On a small tracked farm machine, the gearbox input shaft leaves the case towards a dry clutch. This part closes the case there, keeps the oil in and holds the shaft bearing.

Measured from the machined case face, outward:
- The bearing's outer ring, 52 mm across, stands out 3 mm.
- The shaft is 25 mm across and runs at 1,100 rpm.
- A standard 25 x 40 x 7 lip seal must sit round it, open towards the oil.
- The case has three M8 threads, equally spaced on a 34.5 mm radius, in a round boss of 92 mm.
- The clutch's release sleeve, 40 mm across, comes to within 13.4 mm of the face.

End load is light. Splash oil inside, mud and clutch dust outside. 300 a year.

The seal must run true to the shaft, so I centre the cap on the bearing itself: a 52 mm recess, 3.2 mm deep, slips over the ring and leaves it 0.2 mm of end play. No separate spigot is needed.

Behind the recess comes the 40 mm seal seat, 7.3 mm long, then a 1.5 mm lip with a 28 mm hole that clears the shaft by 1.5 mm all round. All of these are bored from one side in one chucking, so they share an axis.

The flange is 86 mm across and 10 mm thick. Its 9 mm screw holes then keep 4 mm of metal to the rim and 4 mm to the recess. A 50 mm nose brings the height to 12 mm, 1.4 mm short of the release sleeve.

Cast iron bar, turned and drilled, suits 300 a year: no pattern, and it cuts cleanly to a seal fit.

The model, in OpenSCAD:

```openscad
// Input cap.

$fn = 180;
eps = 0.01;

B6205 = [25, 52, 15];
CAP_PILOT = 3;
CAP_HOLES = [for (k = [0:2]) [34.5 * cos(k * 120), 34.5 * sin(k * 120), 10]];

cap_d = 86;
flange = 10;
boss_d = 50;
end = 12;
seal_d = 40;
lip_d = 28;
pilot_end = CAP_PILOT + 0.2;
seal_end = CAP_PILOT + 7.5;
edge = 0.5;  // lead-in chamfer


// Holes that run down from each place, as a screw's shank does.
module drill(d, depth, places) {
    for (p = places)
        translate(p - [0, 0, depth + eps])
            cylinder(d = d, h = depth + 2 * eps);
}


module profile() {
    polygon([
        // flange and boss
        [cap_d / 2 - edge, 0],
        [cap_d / 2, edge],
        [cap_d / 2, flange - edge],
        [cap_d / 2 - edge, flange],
        [boss_d / 2, flange],
        [boss_d / 2, end - edge],
        [boss_d / 2 - edge, end],
        // lip over the seal
        [lip_d / 2 + edge, end],
        [lip_d / 2, end - edge],
        [lip_d / 2, seal_end + edge],
        [lip_d / 2 + edge, seal_end],
        // the seat of a DIN 3760 seal 25 x 40
        [seal_d / 2, seal_end],
        [seal_d / 2, pilot_end + edge],
        [seal_d / 2 + edge, pilot_end],
        // the pilot on a shaft bearing
        [B6205[1] / 2, pilot_end],
        [B6205[1] / 2, edge],
        [B6205[1] / 2 + edge, 0]
    ]);
}


module cap() {
    difference() {
        rotate_extrude() profile();
        drill(9, 10, CAP_HOLES);
    }
}

cap();
```
